Each drawer of a lockable tool cabinet needs a catch for a hook that drops from above. Datum: the drawer's rear face and the underside of its floor, to which the catch is fixed.

- The hook is 1.5 mm thick. When locked, its square rear face stands 21.9 mm behind the drawer and its tip 4.5 mm below the datum.
- The hook's front slopes at 30°. A drawer shut after locking must push the hook up by this slope and let it fall in.
- The drawer may move 3 mm before the hook holds it, then must resist a 200 N tug.
- The catch passes into a notch 12 mm high that ends 31.4 mm behind the drawer.
- Greased contact, workshop air.
- 30,000 a year.

A flat plate with a window does the whole job: the hook drops into the window, and the bridge behind it takes the pull edgewise. It is 1.52 mm DC01, 24 mm wide and 48.4 mm long, of which 20 mm lies under the floor for spot welds.

The window is 10 mm wide and 20 mm long. Its rear edge stands 3 mm behind the hook's face, which gives the allowed play, and the width leaves about 4 mm on each side of the hook. The bridge is 3.5 mm deep. Built in at both ends, it sees 200 N × 10 mm / 8 = 250 N·mm, or 81 MPa. The same bridge lifts the hook's slope when a drawer is shut late. The plate ends 3 mm short of the notch.

Being flat, it is pierced and blanked in one stroke of a compound die, then tumbled and powder coated with the drawer.

The model, in CadQuery:

```python
"""Striker."""

import cadquery as cq

THIN = 0.61
SHEET = 0.76
PLATE = 1.52
FOOT = 20
DEPTH = 330
BACK_Y = DEPTH - SHEET - THIN
DRAWER_D = 276
DRAWER_END = DRAWER_D + 2 * THIN
THROAT = 27.5
STRIKER_W = 24
STRIKER_EYE = (10, 20)
STRIKER_BRIDGE = 3.5
LOCK_PLAY = 3
BAR_Y = BACK_Y - 2

eye = BAR_Y - THROAT + LOCK_PLAY - DRAWER_END
length = FOOT + eye + STRIKER_BRIDGE

# lies under the drawer's floor, which takes its pull edgewise; die roll up
striker = (
    cq.Workplane("XY")
    .center(0, length / 2 - FOOT)
    .rect(STRIKER_W, length)
    .extrude(-PLATE)
    .edges("|Z")
    .fillet(2)
)
opening = (
    cq.Workplane("XY")
    .center(0, eye - STRIKER_EYE[1] / 2)
    .rect(*STRIKER_EYE)
    .extrude(-PLATE)
    .edges("|Z")
    .fillet(1)
)

result = striker.cut(opening)
```
